The two tail panels of a drone lean together at 46° from level and meet on the aircraft's centre plane. Design the upper end of the port panel, which must come apart from the other for transport.

Datum: distance up the panel from the boom's axis; x forward from the trailing edge, on the panel's mid-plane.
- Panel: symmetric section, 170 chord, about 21 thick over its 1.1 mm skins, which end at 608. The moving surface ends at 606. Ahead of it a 3 mm web closes the panel from x 58.7 to 61.7, and ends at 608 too. The foam core between the skins ends at 597.9.
- The panels' mid-planes meet at 705.
- The tail spar, a 10 mm tube at x 150, ends at 618.
- Two bent metal straps, 12 × 3 mm, join the panels at x 81 and 147. They reach down to 626 and have M3 threads at 636. Screws enter from the outer face.
- Load through the joint: up to 33 N, any direction.
- Rain and sun; 40 a year.

A hollow aerofoil end with a slanting cut and inner pockets is awkward to mould or machine, and simple to print in PA12.

The wall is 1.3 mm and flush with the skins; a plug reaches 10 mm into them for glue. The spar's end sits in a 20 mm deep socket inside a 14 mm wide block. The top is cut on the centre plane, less 0.1 mm, so that both tips close against each other.

Each strap slides into a fitted pocket in a 16 mm wide block. Its screw head sits in a 6.5 mm recess and clamps 5 mm of nylon. With 33 N shared by two screws, bearing pressure is about 1 MPa. The pockets are relieved near the top, where the straps bend.

The part in CadQuery (millimetres):

```python
"""Port tail tip. The distance up the panel from the boom's axis runs along -y, and z points to the outer face."""

import math
import cadquery as cq

BOND, SKIN_BOND = 0.1, 0.18  # glue lines: on an exact face, and on the free side or trimmed edge of a formed skin
GAP, SLIDE = 0.5, 0.3  # between the plug and the panel's web; play of a sintered socket
THIN_PLY = 3
CLEAR = {2: 2.2, 2.5: 2.9, 3: 3.4, 4: 4.5, 5: 5.5, 6: 6.6, 8: 8.2}  # clearance holes
SKIN = 1.1
TAIL_SLOPE = 0.08
PLUG = 10
BOOM_Y = 490
TAIL_CHORD, TAIL_ANGLE, TAIL_HINGE = 170, 46, 57
TAIL_LENGTH = BOOM_Y / math.cos(math.radians(TAIL_ANGLE))
TAIL_SPAN = (38, 608)
TAIL_SPAR_X = 150
TAIL_SPAR_Y = 18
TAIL_SPAR_D = 10
TAIL_SPAR_LENGTH = 600
APEX_X = (81, 147)
APEX_PIN_Y = 636
APEX_START = 626
APEX_W = 12
APEX_T = 3
APEX_SEAT = 6.5
HINGE_GAP = 0.6


def block(x0, x1, y0, y1, z0, z1):
    """A box between these faces; y0 and y1 are distances up the panel."""
    return cq.Workplane("XY").box(x1 - x0, y1 - y0, z1 - z0, centered=False).translate((x0, -y1, z0))


def bore(d, start, end):
    """Cylinders for the apex pins, from height to height."""
    return (
        cq.Workplane("XY")
        .workplane(offset=start)
        .pushPoints([(x, -APEX_PIN_Y) for x in APEX_X])
        .circle(d / 2)
        .extrude(end - start)
    )


def steps(start, end, count):
    return [start + (end - start) * k / (count - 1) for k in range(count)]


def nose_rounding(u, reach, power):
    return 1 - (1 - min(math.sqrt(u) / reach, 1)) ** power


def tail_foil(u, face):
    return face * TAIL_SLOPE * (1 - u) * nose_rounding(u, 0.72, 2)


def foil_line(face, grow, aft=0):
    """One face from the leading edge back to x = aft, grown outward from the skin's inside; x counts from the trailing edge."""
    def point(root):
        return cq.Vector(TAIL_CHORD * (1 - root ** 2), TAIL_CHORD * tail_foil(root ** 2, face))

    points = [cq.Vector(TAIL_CHORD + grow, 0)]
    for root in steps(0, math.sqrt(1 - aft / TAIL_CHORD), 19)[1:]:
        way = (point(root + 0.002) - point(root - 0.002)).normalized()
        points.append(point(root) + cq.Vector(way.y, -way.x) * (face * grow))
    points[-1] = point(root) + cq.Vector(0, -face * grow / way.x)
    return points


def foil_prism(y0, y1, grow, aft=0):
    upper, lower = foil_line(1, grow, aft), foil_line(-1, grow, aft)
    knots = list(range(len(upper)))
    return (
        cq.Workplane("XZ")
        .workplane(offset=y0)
        .spline(upper, parameters=knots)
        .lineTo(lower[-1].x, lower[-1].y)
        .spline(lower[::-1], parameters=knots)
        .close()
        .extrude(y1 - y0)
    )


def web_x(hinge):
    return hinge + HINGE_GAP + SKIN


def socket_bore(d, depth):
    """(radius, depth) of a tube's socket, with its lead-in."""
    r = (d + SLIDE) / 2
    return [(0, 0), (r + 0.4, 0), (r, 0.8), (r, depth), (0, depth)]


def make_port_tail_tip():
    """The panel's top, mitred on the centre plane, with pockets for the apex lugs."""
    start, end, aft = TAIL_SPAN[1], TAIL_LENGTH + 15, web_x(TAIL_HINGE) + THIN_PLY + GAP
    part = foil_prism(start, end, SKIN).union(foil_prism(start - PLUG, start, -SKIN_BOND, aft))

    hollow = foil_prism(start + 2, end, -0.2, 12).union(foil_prism(start - PLUG, start + 3, -1.4, aft + 2))
    for x in APEX_X:
        hollow = hollow.cut(block(x - APEX_W / 2 - 2, x + APEX_W / 2 + 2, APEX_START - 3, end, -APEX_T / 2 - 2, 20))
    hollow = hollow.cut(block(TAIL_SPAR_X - 7, TAIL_SPAR_X + 7, start - PLUG, APEX_START - 3, -20, 20))
    part = part.cut(hollow)

    profile = socket_bore(TAIL_SPAR_D, TAIL_SPAR_Y + TAIL_SPAR_LENGTH - start + PLUG)
    socket = (
        cq.Workplane("XY", origin=(TAIL_SPAR_X, PLUG - start, 0))
        .polyline([(r, -depth) for r, depth in profile])
        .close()
        .revolve(360, (0, 0), (0, 1))
    )
    part = part.cut(socket)

    for x in APEX_X:
        half = APEX_W / 2 + 2 * BOND
        part = part.cut(block(x - half, x + half, APEX_START - 1, end, -APEX_T / 2 - 3 * BOND, APEX_T / 2))
        part = part.cut(block(x - half, x + half, TAIL_LENGTH - 12, end, -APEX_T / 2 - 2, 0))
    part = part.cut(bore(CLEAR[3], 0, 20)).cut(bore(6.5, APEX_SEAT, 20))

    # the mitre, a glue line short of the centre plane
    middle = (BOOM_Y - BOND) / math.cos(math.radians(TAIL_ANGLE))
    lean = 20 * math.tan(math.radians(TAIL_ANGLE))
    mitre = (
        cq.Workplane("YZ")
        .polyline([(-middle - lean, 20), (-middle + lean, -20), (-middle - lean, -20)])
        .close()
        .extrude(TAIL_CHORD + 10, both=True)
    )
    return part.cut(mitre)


result = make_port_tail_tip()
```
